- Holds the root of a spring-tape boom on a satellite's hub, and forms part of the drum on which the next boom is wound.
- Datum: the hub's seat face is z = 0. x runs along the boom from the hub's axis; y runs along that axis from the boom's middle. The seat is flat from x = -9.1 to 5; from there it falls away at R15, under this boom as it winds, and ends at x = 10.
- The tape is 0.08 mm thick and lies on the seat with a 3 mm flat crown. Its wings curve up at 14 mm inner radius to 17.1 mm overall width, and must be free to flatten where the boom is wound.
- Two 2 mm dowels stand 3 mm proud at x = -6 and 4. An M2 thread lies at x = -1; all three are at y = 0.
- The drum has a radius of 15 mm about x = 5, z = -5. Nothing may stand out of it.
- Room: y from -9 to 26, between a flange and a base plate; another boom runs at x = -10.
- Load: the boom's 13 N mm as it unwinds, and 0.5 N along it. Vacuum.
- Needed: eight a year.

The piece joins two curved surfaces: the drum outside and the tape's hollow inside. The loads are small, so printed PA12 is enough and needs no form tool.

Its back is the R15 arc, 10 mm high at the top and trimmed to 27 mm long. It is 34.6 mm wide, with 0.2 mm free at each end.

Underneath, 2 mm is cut away over the tape. What remains there is a rib that fills the tape's R14 hollow and presses the crown down. The wings have nothing below them but the seat, so they can flatten. Beyond the tape, the clamp stands on the hub itself.

The dowels aim the boom, so the clamp only clears them with 2.3 mm holes. The screw head sits in a 4.4 mm counterbore, on a seat at z = 4. An M2 head ends at z = 6, well under the drum's surface there (z = 8.7), so the next boom winds over it.

The part in build123d (millimetres):

```python
"""Root clamp. The next boom winds over its back; its rib presses the tape's crown onto the core, and leaves the wings free to flatten."""

from build123d import *

CLEAR = {2: 2.2, 2.5: 2.7, 3: 3.4, 4: 4.5, 5: 5.5}
CAP_HEAD = {2: 3.8, 2.5: 4.5, 3: 5.5, 4: 7, 5: 8.5}
ROW = 20  # a spacing on the satellite's folded membrane, from which the hub takes its size
MIDDLE = 1.5 * ROW
RIDGE = MIDDLE - ROW  # from the hub's axis to each seat face of its square core
TAPE = 0.08
TAPE_CROWN = 3
TAPE_RADIUS = 14
BOOM_DEPTH = 16  # from the flange's far face to the boom's middle
ROOT_PIN = 2
ROOT_PINS, ROOT_SCREW = (-6, 4), -1
CORE, HUB_LENGTH = 2 * RIDGE, 42
FLANGE_THICK = 7
DRUM_RADIUS, CLAMP_LENGTH, CLAMP_SEAT = 15, 27, 4  # flattened and wound on this radius, a boom bears 780 MPa, three fifths of its yield
DRUM_OFF = DRUM_RADIUS - CORE / 2  # of each arc's centre from both middle planes of the core


def tape_hollow(radius):
    """All that lies inside the tape's section, to a face of that radius."""
    with BuildSketch(Plane.YZ) as sketch:
        with Locations((0, TAPE + TAPE_RADIUS)):
            SlotCenterToCenter(TAPE_CROWN, 2 * radius)
    return sketch.sketch


def drum_arc(depth):
    """The part of the winding drum that stands over one face of the core."""
    with BuildSketch(Plane.XZ.offset(depth)) as sketch:
        with Locations((DRUM_OFF, -DRUM_OFF)):
            Circle(DRUM_RADIUS)
        with Locations((DRUM_OFF, 0)):
            Rectangle(CLAMP_LENGTH, DRUM_RADIUS, align=(Align.CENTER, Align.MIN), mode=Mode.INTERSECT)
    return sketch.sketch


near, far = FLANGE_THICK + 0.2 - BOOM_DEPTH, HUB_LENGTH - 0.2 - BOOM_DEPTH
top = DRUM_RADIUS - DRUM_OFF
with BuildPart() as clamp:
    drum = extrude(drum_arc(-near), near - far)
    Box(2 * CLAMP_LENGTH, -2 * near + 1, 2 * 2, mode=Mode.SUBTRACT)
    add(drum & extrude(tape_hollow(TAPE_RADIUS), CLAMP_LENGTH, both=True, mode=Mode.PRIVATE))
    with Locations((ROOT_SCREW, 0, top)):
        CounterBoreHole(CLEAR[2] / 2 + 0.1, CAP_HEAD[2] / 2 + 0.3, top - CLAMP_SEAT)
    with Locations(*[(x, 0) for x in ROOT_PINS]):
        Hole(ROOT_PIN / 2 + 0.15)

result = clamp.part
```
